Design the support that holds a robot's control board above its sheet-metal pelvis, one near each corner.

- Under the board hangs a controller module whose tallest part, a metal USB socket, reaches 8.0 mm below the board. It must not touch the pelvis.
- From below, an M2.5 screw reaches 4 mm past the pelvis deck.
- From above, an M2.5 screw reaches 3.4 mm past the board.
- The holes in the board are 2.7 mm.
- The load is only the board, its plugs and the pull of the leads, with the shaking of a slow walk.
- The board must come off with a hand tool and leave its supports in place.
- Indoor use; 8 a year.

The USB socket fixes the height. At 8.5 mm the pillar keeps 0.5 mm between it and the deck, and it adds no more than that to the robot's height.

The two screws take 4 + 3.4 = 7.4 mm of thread, which leaves 1.1 mm between their tips. One M2.5 thread right through therefore serves both ends, and no blind holes are needed in so short a part.

I turn it from C360 brass, which taps cleanly and lets the board screws go in and out many times. A diameter of 5 mm leaves a wall of 1.25 mm round the thread and a shoulder wider than the board's 2.7 mm hole.

It is drilled and tapped in the first set-up and faced to length in the second, so that all four match and the board lies flat. Both thread mouths have a 0.3 mm chamfer.

The model, in FreeCAD:

```python
"""Board pillar. Tapped M2.5 right through."""

import FreeCAD as App
import Part
from FreeCAD import Vector

M25 = 2.5
LEAD_IN = 0.3
PILLAR_D, PILLAR_HEIGHT = 5.0, 8.5


def sleeve(outside, bore, length):
    body = Part.makeCylinder(outside / 2, length)
    return body.cut(Part.makeCylinder(bore / 2, length))


part = sleeve(PILLAR_D, M25, PILLAR_HEIGHT)
bore_edges = [
    e for e in part.Edges
    if isinstance(e.Curve, Part.Circle) and abs(e.Curve.Radius - M25 / 2) < 1e-6
]
part = part.makeChamfer(LEAD_IN, bore_edges)

result = part
Part.show(result)
```
